- Outer shell of a desk card cutter: feeds paper to two cutter nips, carries the controls and covers mains parts. 4,000 a year.
- Datum: x from the left end, y from the front, z from the desk. Room 420 x 160 x 100 mm.
- Lower table: level, centre x 162, ends at y 49.3, z 38.5. Upper: centre x 194, falls 18° to y 96, z 71.7.
- Side guides: plates 23 wide, 2.1 thick, with 25° vee tongues; fences 97.5 to 113.5 (lower) and 142.5 to 152.5 (upper) from centre.
- Their 8 mm plungers: axes at y 30.8, z 48 and y 80.3, z 83.1. Wheels 48 and 28 across, 5 thick, from 131.5 and 166.5 outward; hubs 11.4 x 16, carried from below by half-round saddles in the frame plates.
- Rocker: cut-out 19.2 x 13 at (316.5, 11.5, 50).
- Two paper arms: 14 x 8 plugs at x 114 and 210, y 7.5.
- Base holes: below at (100, 25), (224, 25); behind at x 15, 190, 365, z 17.
- Mains inlet, right end: bezel 34 x 30, centred at y 119, z 26. Its flange: 1.2 thick, top z 45, pushed inward with 100 N.
- Cards and trimmings leave behind.

The shell surrounds mains wiring and has a complex form, so it is moulded in flame-retardant ABS, with even 2.5 mm walls. It parts at the rim. Front and back lean 1° and the ends 1.5° for release.

Each table is a recess with two tracks, sunk 1.8 mm, so that the guide plates lie almost flush. Ribs 0.5 mm high carry the paper. A vee slit in each track takes the guide's tongue.

The thumbwheels go in from below. The notches for their plungers are therefore open downward, and the core forms them without slides. A 1.2 mm cheek holds each hub against the table's wall, with 0.08 mm of play at either end.

One slide forms the card exit, the two outlets for the margins and the three screw holes in the back wall. Two bosses take the screws from below.

Two ribs at the right end hook 4 mm down over the inlet's flange. Their 1.5 mm slots take the 1.2 mm sheet, so the cover shares the push of the plug.

CAD program (CadQuery, mm):

```python
"""Cover."""

import cadquery as cq
from math import cos, radians, sin, tan

LENGTH, DEPTH, RIM, WALL = 380, 146, 3, 2.5
DRAFT, END_DRAFT, END_R, EDGE_R = 1, 1.5, 4, 1.2
LEAN = tan(radians(DRAFT))
CREASE_Z, SHOULDER_Z = 50.5, 77  # rear shoulder
PROFILE = [((CREASE_Z - RIM) * LEAN, CREASE_Z, 6), (56, 93, 30), (123, 90, 12),
           (DEPTH - (SHOULDER_Z - RIM) * LEAN, SHOULDER_Z, 8)]  # y, z, radius
TRACK_DEPTH, RIB_W, RIB_H = 1.8, 1.2, 0.5
WELL_AT, WELL = (316.5, 11.5, 50), (22, 16)
SWITCH_CUT = (19.2, 13)
INLET_Y, INLET_Z, INLET_BEZEL = 119, 26, (34, 30)  # in the right end, clear of cards and dust
INLET_TOP, HOOKS, HOOK_W, HOOK_REACH, HOOK_SLOT = 45, (125, 132), 6, 4, 1.5  # top of the inlet's flange, and two ribs that hook over it
BOSSES, REAR_SCREWS, REAR_SCREW_Z = [(100, 25), (224, 25)], (15, 190, 365), 17
EXIT_TOP, SCRAP_X, SCRAP_W, SCRAP_SILL, SCRAP_H = 55, 100, 26, 20.5, 7.5  # one stepped exit for both passes, two for the long margins
ARM_X = 48
SOCKET = (14, 8)
SOCKET_Y = 7.5
SOCKET_DEPTH = 12
GUIDE_W = 23
LUG_S = -18.5
PLUNGER_D = 8
WHEEL_T = 5
WHEEL_HUB_D = 11.4
NUT_L = 16
PLAY = 0.2
THRUST_PLAY = 0.08
CHEEK_T = 1.2
SLIT_W = 3.4
VEE = 25
CARD = (90, 54, 0.3)
SHEET_T = 1.2
BASE_Z = 5
BASE_TOP = BASE_Z + SHEET_T
REAR_CLEAR = 5
ST35_PILOT = 2.8


def feed_plane(x, y, z, tilt):
    """X across the paper, Y the way it runs, Z square to it."""
    return cq.Plane((x, y, z), (1, 0, 0), (0, sin(radians(tilt)), cos(radians(tilt))))


def yz(plane, along, above):
    point = plane.toWorldCoords((0, along, above))
    return point.y, point.z


class Slot:
    """One pass of the paper. Widths count from the slot's middle, lengths from the foot of its back wall."""

    def __init__(self, table, wall_lean, half, track, front, tongue, ribs, mouth, axis, wheel, wheel_d, wheel_slot, exit):
        self.table = table
        self.wall_lean = wall_lean
        self.half = half  # to the side wall of the recess
        self.track = track  # to the inner end of a guide's track
        self.front = front  # front edge of the guides
        self.tongue = tongue  # along the feed, and length inward from the fence
        self.ribs = ribs
        self.mouth = mouth  # half outline of the opening in the back wall
        self.wheel = wheel  # inner face of the thumbwheel
        self.wheel_d = wheel_d
        self.wheel_slot = wheel_slot
        self.exit = exit  # half width and sill
        self.x = table.origin.x
        self.adjuster = yz(table, LUG_S, axis)  # plunger above the table
        self.narrowest = track + GUIDE_W
        self.hub_l = round(wheel - half - WALL - (TRACK_DEPTH + axis + WHEEL_HUB_D / 2) * LEAN - THRUST_PLAY, 2)


LOWER = Slot(
    feed_plane(162, 49.3, 38.5, 0), DRAFT, half=119.5, track=74.5, front=-48, tongue=(-38, 21.5), ribs=(12.5, 37, 59, 69.5),
    mouth=[(0, 38, 2.5), (9.5, 11.5), (36, 11.5), (36.3, 13), (57.2, 13), (57.5, 11.5), (97.5, 11.5), (98, 18.5), (124, 18.5)],
    axis=9.5, wheel=131.5, wheel_d=48, wheel_slot=(5.8, 33.8), exit=(95, 35))
UPPER = Slot(
    feed_plane(194, 96, 71.7, 18), 0, half=156.5, track=119.5, front=-43, tongue=(-27, 15.5), ribs=(0, 32.5, 65.5, 85.5, 112.5),
    mouth=[(0, 5), (21, 5), (CARD[1] / 2, 16.5, 0.5), (33, 5), (65.5, 5), (66, 9), (85, 9), (85.5, 5), (161, 5)],
    axis=6, wheel=166.5, wheel_d=28, wheel_slot=(65.3, 95.3), exit=(155, 47.5))
SLOTS, SIDES = (LOWER, UPPER), (-1, 1)


def step(centre, distance, angle):
    return centre[0] + distance * cos(radians(angle)), centre[1] + distance * sin(radians(angle))


def outline(workplane, points):
    """A polygon; a third number rounds that corner (any but the first)."""
    corners = [cq.Vector(p[0], p[1], 0) for p in points]
    path = workplane.moveTo(corners[0].x, corners[0].y)
    for i in range(1, len(points)):
        corner = corners[i]
        if len(points[i]) == 2:
            path = path.lineTo(corner.x, corner.y)
            continue
        radius = points[i][2]
        back = (corners[i - 1] - corner).normalized()
        ahead = (corners[(i + 1) % len(corners)] - corner).normalized()
        half = back.getAngle(ahead) / 2
        start, end = corner + back * (radius / tan(half)), corner + ahead * (radius / tan(half))
        middle = corner + (back + ahead).normalized() * (radius / sin(half) - radius)
        path = path.lineTo(start.x, start.y).threePointArc((middle.x, middle.y), (end.x, end.y))
    return path.close()


def prism(plane, points, start, end):
    return outline(cq.Workplane(plane).workplane(offset=min(start, end)), points).extrude(abs(end - start))


def pad(x, y, z, size, height, draft=DRAFT, plane="XY"):
    """A block that stands on z and narrows upward (or widens, with a negative draft)."""
    top = [s - 2 * height * tan(radians(draft)) for s in size]
    return (cq.Workplane(plane).workplane(offset=z).center(x, y).rect(*size)
            .workplane(offset=height).rect(*top).loft(ruled=True))


def recess(slot, grow):
    """The hollow of a feed table with its two sunken guide tracks."""
    floor, wall_top = -grow, grow + 90 * tan(radians(slot.wall_lean))
    section = [yz(slot.table, *p) for p in [(-60, floor), (grow, floor), (wall_top, 90 + floor), (-60, 90 + floor)]]
    front = slot.front - 0.5 - grow if slot is UPPER else -60  # the lower tracks run out through the front wall
    front_y, front_z = yz(slot.table, front, floor - TRACK_DEPTH)
    track = [(front_y, front_z), yz(slot.table, grow - TRACK_DEPTH * tan(radians(slot.wall_lean)), floor - TRACK_DEPTH),
             section[1], (front_y - 5 * LEAN, front_z + 5)]
    z, half = yz(slot.table, LUG_S, -TRACK_DEPTH)[1], slot.half + grow
    sides = [(slot.x + side * (half + h * LEAN), z + h) for side, h in ((-1, -20), (1, -20), (1, 120), (-1, 120))]
    hollow = prism("YZ", section, 0, LENGTH)
    for side in SIDES:
        hollow = hollow.union(prism("YZ", track, slot.x + side * (slot.track - grow), slot.x + side * (half + 5)))
    return hollow.intersect(prism("XZ", sides, -2 * DEPTH, DEPTH))


def on_skin(edge, body):
    """Whether the middle of an edge lies on the surface of a body."""
    middle = cq.Vertex.makeVertex(*edge.positionAt(0.5).toTuple())
    return middle.distance(body.shells().val()) < 0.01


def cover_form(inset):
    """The cover's outer form, or with an inset the room inside it."""
    below, end = 2 * inset, tan(radians(END_DRAFT))
    section = outline(cq.Workplane("YZ"), [(-below * LEAN, RIM - below), *PROFILE, (DEPTH + below * LEAN, RIM - below)])
    if inset:
        section = section.offset2D(-inset)
    ends = [(inset + h * end, RIM + h) for h in (-20, 100)]
    form = section.extrude(LENGTH).intersect(
        prism("XZ", ends + [(LENGTH - x, z) for x, z in ends[::-1]], -2 * DEPTH, DEPTH))
    form = form.faces("<X or >X").edges().filter(lambda e: e.Center().z > RIM + 1).fillet(END_R - inset)
    for slot in (UPPER, LOWER):
        whole, hollow = form, recess(slot, inset)
        form = whole.cut(hollow)
        if not inset:  # round the rim, where the recess breaks through the skin
            form = form.edges().filter(
                lambda e: e.Center().z > slot.table.origin.z + 1 and on_skin(e, whole) and on_skin(e, hollow)).fillet(EDGE_R)
    x, y, z = WELL_AT
    return form.cut(pad(x, y, z - inset, [s + 2 * inset for s in WELL], 30, -DRAFT))


def vee(along, bottom, top):
    """Section of a guide's slit, and of its tongue, between two heights above the table."""
    def half(h):
        return SLIT_W / 2 + (h + TRACK_DEPTH + WALL) * tan(radians(VEE))
    return [(along + side * half(h), h) for side, h in ((-1, bottom), (1, bottom), (1, top), (-1, top))]


def guide_slits():
    slits = []
    for slot in SLOTS:
        across = cq.Plane(slot.table.origin, slot.table.yDir, slot.table.xDir)
        section = vee(slot.tongue[0], -TRACK_DEPTH - WALL - 0.3, 0.5 - TRACK_DEPTH)
        slits += [prism(across, section, side * (slot.narrowest - slot.tongue[1] - 0.5), side * (slot.half - 1)) for side in SIDES]
    return slits


def cover_outside():
    outside = cover_form(0)
    for slot in SLOTS:  # paper ribs
        rib = [yz(slot.table, *q) for q in [(slot.front + 2, -1), (1, -1), (1, RIB_H), (slot.front + 5, RIB_H)]]
        for x in sorted({slot.x + side * w for w in slot.ribs for side in SIDES}):
            outside = outside.union(prism("YZ", rib, x - RIB_W / 2, x + RIB_W / 2))
    for slit in guide_slits():
        outside = outside.cut(slit)
    return outside


def inlet_hook(y):
    """A rib on the right end wall. It reaches behind the inlet's flange, with a lead-in, and takes the push of the plug"""
    x, low, high = LENGTH - WALL - (INLET_TOP - RIM) * tan(radians(END_DRAFT)) - HOOK_SLOT, INLET_TOP - HOOK_REACH, INLET_TOP + 1
    slot = [(x - 1.5, low), (x + 2 * HOOK_W, low), (x + 2 * HOOK_W, high), (x, high, 0.6), (x - 0.05, INLET_TOP - 1.5)]
    return pad(x, y, low, (2 * HOOK_W, CHEEK_T), 50, -0.5).cut(prism("XZ", slot, -DEPTH, 0))


def cover_room():
    table_z = LOWER.table.origin.z
    solids = guide_slits()
    for x, y in BOSSES:  # screw bosses
        solids.append(cq.Solid.makeCone(3.5, 3.8, table_z - BASE_TOP, cq.Vector(x, y, BASE_TOP)))
    for side in SIDES:
        solids.append(pad(LENGTH / 2 + side * (LENGTH / 2 - 4), 12, BASE_TOP, (6, 1), 55, -0.5))  # stands on the base
        collar = SOCKET[0] + 3.4, SOCKET[1] + 7.4  # round an arm's socket, joined to the front wall
        solids.append(pad(LOWER.x + side * ARM_X, SOCKET_Y - 2, table_z - SOCKET_DEPTH, collar, SOCKET_DEPTH, -DRAFT))
        for slot in SLOTS:  # a cheek at the outer end of each thumbwheel's hub, and two ribs that flank the hub
            (y, z), w = slot.adjuster, slot.wheel - slot.hub_l + NUT_L + THRUST_PLAY + CHEEK_T / 2 + 0.08
            solids.append(pad(slot.x + side * w, y, z - 3, (CHEEK_T, WHEEL_HUB_D + 2), 40, -0.5))
            for way in SIDES:
                solids.append(pad(slot.x + side * (w + 2.5), y + way * (WHEEL_HUB_D / 2 + PLAY + CHEEK_T / 2), z - 3, (8, CHEEK_T), 40, -0.5))
    solids += [inlet_hook(y) for y in HOOKS]
    room = cover_form(WALL)
    for solid in solids:
        room = room.cut(solid)
    return room


def arch(slot, d, start, end):
    """A notch over the plunger's axis, open downward."""
    left, crown, right = (step(slot.adjuster, d / 2, angle) for angle in (180 - DRAFT, 90, DRAFT))
    return (cq.Workplane("YZ").workplane(offset=min(start, end))
            .moveTo(*right).threePointArc(crown, left)
            .lineTo(*step(left, 16, -90 - DRAFT)).lineTo(*step(right, 16, -90 + DRAFT)).close()
            .extrude(abs(end - start)))


def cover_openings():
    """Every opening that the core forms from below."""
    cuts = [pad(*WELL_AT[:2], WELL_AT[2] - WALL - 1, SWITCH_CUT, WALL + 2, 0),
            pad(LENGTH - 1, INLET_Y, RIM - 1, (8, INLET_BEZEL[0] + 3), INLET_Z + INLET_BEZEL[1] / 2 - RIM + 2)]
    cuts += [cq.Solid.makeCone(ST35_PILOT / 2 + 0.03, ST35_PILOT / 2 - 0.28, LOWER.table.origin.z - WALL - RIM, cq.Vector(x, y, RIM))
             for x, y in BOSSES]
    for slot in SLOTS:
        table, lean = slot.table, radians(slot.wall_lean)
        wall = cq.Plane(table.origin, table.xDir, table.zDir * sin(lean) - table.yDir * cos(lean))
        half = [*slot.mouth, (slot.mouth[-1][0], -8)]
        mouth = [(-w, *rest) for w, *rest in half[:0:-1]] + half[len(half[0]) == 2:]
        cuts.append(prism(wall, mouth, -WALL - 1, 0))
        for side in SIDES:  # notches for the plunger in wall and cheek, slot for the thumbwheel
            at, hub_end = lambda w: slot.x + side * w, slot.wheel - slot.hub_l + NUT_L
            cuts.append(arch(slot, PLUNGER_D + 2 * PLAY, at(slot.half - 0.5), at(slot.half + WALL + 1)))
            cuts.append(arch(slot, PLUNGER_D + 2 * PLAY, at(hub_end - 0.5), at(hub_end + CHEEK_T + 1)))
            (front, back), wide = slot.wheel_slot, WHEEL_T + 2 * PLAY + slot.wheel_d * LEAN / 2
            cuts.append(pad(at(slot.wheel + WHEEL_T / 2), (front + back) / 2, slot.adjuster[1], (wide, back - front + 0.3), 28, 0.5))
    for side in SIDES:
        cuts.append(pad(LOWER.x + side * ARM_X, SOCKET_Y, LOWER.table.origin.z - SOCKET_DEPTH - 1, [s + 0.25 for s in SOCKET], SOCKET_DEPTH + 2, 0.5))
    return cuts


def cover_windows():
    """The stepped exit, the outlets for the margins and the screw holes in the back wall"""
    back_y = DEPTH - WALL - 2
    back = cq.Plane((0, back_y, 0), (1, 0, 0), (0, 1, 0))  # local Y points down
    cuts = [pad(slot.x, -(slot.exit[1] + top) / 2, 0, (2 * slot.exit[0], top - slot.exit[1]), 15, -DRAFT, back)
            for slot, top in ((UPPER, EXIT_TOP), (LOWER, UPPER.exit[1] + 1))]  # the two overlap by 1 and make one stepped opening
    cuts += [pad(LOWER.x + side * SCRAP_X, -SCRAP_SILL - SCRAP_H / 2, 0, (SCRAP_W, SCRAP_H), 15, -DRAFT, back) for side in SIDES]
    return cuts + [cq.Solid.makeCone(REAR_CLEAR / 2, REAR_CLEAR / 2 + 15 * LEAN, 15, cq.Vector(x, back_y, REAR_SCREW_Z), cq.Vector(0, 1, 0))
                   for x in REAR_SCREWS]


cover = cover_outside().cut(cover_room())
for opening in [*cover_openings(), *cover_windows()]:
    cover = cover.cut(opening)

result = cover
```
